Between an airlock and a warm gas chamber, this door shuts an opening 206 mm wide and 232 mm high from the chamber side, and the user should see through it. From the opening's centre, measured toward the hinges and up: two hinges take M4 screws at 114 mm with ±45 and ±77 mm, beside a fixed rail that starts at 127 mm; a latch presses on the free edge from -97 mm outward, its block starting at -119 mm; a steel armature, 30 mm across, faces a magnet at (-80, 158) mm; and a 6 mm sensor magnet sits at (0, 147) mm. The sponge seal is 218 x 244 mm outside and, with purge pressure, pushes with about 120 N; the chamber floor lies 131 mm below the centre. Yearly need: 100.

A plain plate of clear acrylic, 240 x 308 x 10 mm, does the whole job, so it is routed from one side with through holes only.

Its width runs from 5 mm short of the latch block to 1 mm short of the hinge rail, which gives the latch 17 mm of edge to press on. At the bottom it clears the chamber floor by 5 mm.

Upward it reaches 182 mm above the centre, 60 mm past the seal. That strip carries the armature, in a 30.3 mm hole, and the sensor magnet, in a 6.1 mm hole. Both holes, like the hinge threads, lie outside the seal, so they can go right through without opening a path to the airlock.

The latch takes about half the push, 120 x 126 / 230 = 66 N, and the hinges take the rest.

The model, in FreeCAD:

```python
"""Inner door. x runs toward the hinges and y up; the opening's centre lies at PASS_AT, (200, 208), not at the origin."""

import FreeCAD as App
import Part
from FreeCAD import Vector

SIDES = -1, 1
M4 = 4
LOCK_FLOOR = 92
DOOR_T = 10
HINGE_U = 61
HINGE_HOLES = [(x, y) for y in (12.5, -12.5) for x in (-16, 16)]  # moving leaf first
LOCK_D = 30
PASS_AT = (200, LOCK_FLOOR + 116)
INNER_DOOR, INNER_AT, INNER_HINGE = (240, 308), (206, 236), 326.5
TELL = (200, 355)
INNER_LOCK = (120, 366)


def holes(places, d, depth):
    return [Part.makeCylinder(d / 2, depth + 2, Vector(x, y, -1)) for x, y in places]


def slab(w, h, t, r, centre, drilled):
    """A plain plate; drilled lists (places, diameter)."""
    x, y = centre
    plate = Part.makeBox(w, h, t, Vector(x - w / 2, y - h / 2, 0))
    corners = [e for e in plate.Edges if e.BoundBox.ZLength > t / 2]
    plate = plate.makeFillet(r, corners)
    for places, d in drilled:
        plate = plate.cut(holes(places, d, t))
    return plate


def hinge_holes(leaf):
    """Screws of a pair of hinges, along and across their axis: leaf 0 moves, leaf 1 is fixed."""
    return [(s * HINGE_U + x, y) for s in SIDES for x, y in HINGE_HOLES[2 * leaf:2 * leaf + 2]]


hinges = [(INNER_HINGE - y, PASS_AT[1] + x) for x, y in hinge_holes(0)]

result = slab(*INNER_DOOR, DOOR_T, 4, INNER_AT, [(hinges, M4), ([TELL], 6.1), ([INNER_LOCK], LOCK_D + 0.3)])
Part.show(result)
```
